Two places in a servo's greased gear train need a wheel of module 0.3 and 20° pressure angle: one meshes with an 8-tooth pinion at 6.15 mm centres, the other with a 10-tooth pinion at 6.45 mm, both pinions being shifted outward by 0.4 module. Each wheel sits on a steel hub of 2.412 mm, 1.2 mm long, that ends at the larger teeth of the next pinion, and must pass on up to 51 mN m, reached at the motor's current limit, without slipping. One of them turns in a round recess of 10.5 mm. At two per servo the shop makes 4,000 a year, and it cannot grind bores under 3 mm.

Both centre distances lead to the same tooth count: 2 x 6.15 / 0.3 - 8 = 33, and 2 x 6.45 / 0.3 - 10 = 33. One wheel therefore serves both places, and the shop has a single batch to cut.

The teeth are shifted inward by 0.4 module to match the pinions, which gives 10.26 mm over the tips and 0.12 mm of air in the recess. They are thinned by 0.012 mm for backlash.

The width is 1.2 mm, the full length of the hub. The highest tooth force is 51 / 4.95 = 10 N, light enough for heat-treated 42CrMo4 without further hardening. That suits the 2.4 mm bore, which can be reamed but not ground after a quench.

The hub is 0.012 mm larger than the bore, so the press fit carries the torque without a key. A 0.05 mm lead-in starts it straight.

The part in build123d (millimetres):

```python
"""Fast wheel."""

import math
from build123d import *

MODULE = 0.3
PRESSURE_ANGLE, SHIFT, TOPPING = 20, 0.4, 0.04  # pinions are shifted out and topped, wheels shifted in
FAST_BACKLASH = 0.012
WHEEL_TEETH = 33
LEAD_IN = 0.15
WHEEL_LEAD_IN = 0.05
FAST_WHEEL_W = 1.2
FAST_HUB_D = 2.4


def polar(radius, degrees):
    return radius * math.cos(math.radians(degrees)), radius * math.sin(math.radians(degrees))


def turned(*points):
    """Half section of a round piece from (diameter, z) points, ready to revolve about Z."""
    with BuildSketch(Plane.XZ, mode=Mode.PRIVATE) as section:
        with BuildLine():
            Polyline(*[(d / 2, z) for d, z in points], close=True)
        make_face()
    return section.sketch


def seat_section(d, mouth, floor, lead=LEAD_IN):
    """A flat-bottomed seat with a lead-in at its mouth."""
    return turned((0, mouth), (d + 2 * lead, mouth), (d, mouth + math.copysign(lead, floor - mouth)), (d, floor), (0, floor))


def tip_diameter(teeth, shift):
    return MODULE * (teeth + 2 + 2 * shift) - (2 * TOPPING if shift > 0 else 0)


def gear_outline(teeth, shift, backlash):
    """Involute spur gear with a tooth on +X."""
    angle, pitch_r = math.radians(PRESSURE_ANGLE), MODULE * teeth / 2
    base_r, root_r, tip_r = pitch_r * math.cos(angle), pitch_r - MODULE * (1.25 - shift), tip_diameter(teeth, shift) / 2
    thickness = MODULE * (math.pi / 2 + 2 * shift * math.tan(angle)) - backlash

    def flank(r, side):
        roll = math.acos(min(1, base_r / r))
        return polar(r, side * math.degrees(thickness / (2 * pitch_r) + math.tan(angle) - angle - math.tan(roll) + roll))

    radii = (base_r, (base_r + tip_r) / 2, tip_r)
    with BuildSketch(mode=Mode.PRIVATE) as tooth:
        with BuildLine():
            for side in (1, -1):
                Line(flank(root_r - MODULE, side), flank(base_r, side))
                ThreePointArc(*[flank(r, side) for r in radii])
            ThreePointArc(flank(tip_r, 1), (tip_r, 0), flank(tip_r, -1))
            Line(flank(root_r - MODULE, 1), flank(root_r - MODULE, -1))
        make_face()
    with BuildSketch(mode=Mode.PRIVATE) as gear:
        Circle(root_r)
        with PolarLocations(0, teeth):
            add(tooth.sketch)
    return gear.sketch


width = FAST_WHEEL_W
bore = FAST_HUB_D
backlash = FAST_BACKLASH

with BuildPart() as wheel:
    extrude(gear_outline(WHEEL_TEETH, -SHIFT, backlash), width)
    revolve(seat_section(bore, width, 0, WHEEL_LEAD_IN), Axis.Z, mode=Mode.SUBTRACT)

result = wheel.part
```
